Two of these hold the rear of a plastic control console to a steel cross tube, on a truck that works in damp rooms. The tube's front face is upright. The console's top leans 3° from level, and the support lies flat against its underside.

Each support takes one M5 screw from above, 29.6 mm in front of the tube, measured along the underside. The screw clamps a steel sleeve that ends flush with the underside, and nobody can reach a nut below. Someone leaning on the console may put 600 N on the pair. Yearly need: 300.

With no access from below, the support itself has to hold the thread. A flat lug of 5 mm S235, laser-cut, welded to the tube and tapped afterwards, gives M5 six turns.

It is a short cantilever. The console lies on the whole plate, and someone who leans on it from the front presses hardest on the plate's front edge, 45 mm from the tube. Whoever leans right over one lug puts all 600 N on it. That makes 27 N m, and a section of 40 × 5 mm takes it at 162 MPa, about 70% of the yield strength of S235. The lug is 45 mm long, which leaves 15 mm of plate in front of the screw for the sleeve to stand on.

The lug follows the console's 3°, so its square-cut edge meets the upright tube with a gap of less than 1 mm at the top. The weld fills that, and the edge needs no bevel.

The model, in CadQuery:

```python
"""Console lug. Reaches forward from the cross tube, here called the crown, under the console's top.

y = 0 is the console's rear edge; the tube is at y = 5.6, and forward is -y. The console lies on the upper face, z = 5.
"""

from math import cos, radians, sin
import cadquery as cq

RAIL_H = 120
MAST_Y = -120
MAST_FRONT = MAST_Y - RAIL_H / 2
DRAFT = 3
COVER_BACK = -240
WALL_T = 8
WALL_Y = MAST_FRONT - WALL_T
CROWN = (50, 100)
DESK_H = 78
DESK_T = 4
DESK_SCREW_Y = -24
DESK_LUG = (40, 45, 5)

crown = (WALL_Y - CROWN[0] - COVER_BACK + (DESK_H - DESK_T - DESK_LUG[2]) * sin(radians(DRAFT))) / cos(radians(DRAFT))
lug = (
    cq.Workplane("XY", origin=(0, crown - DESK_LUG[1], 0))
    .box(*DESK_LUG, centered=(True, False, False))
    .faces(">Z")
    .workplane(origin=(0, DESK_SCREW_Y, 0))
    .hole(5)
)

result = lug
```
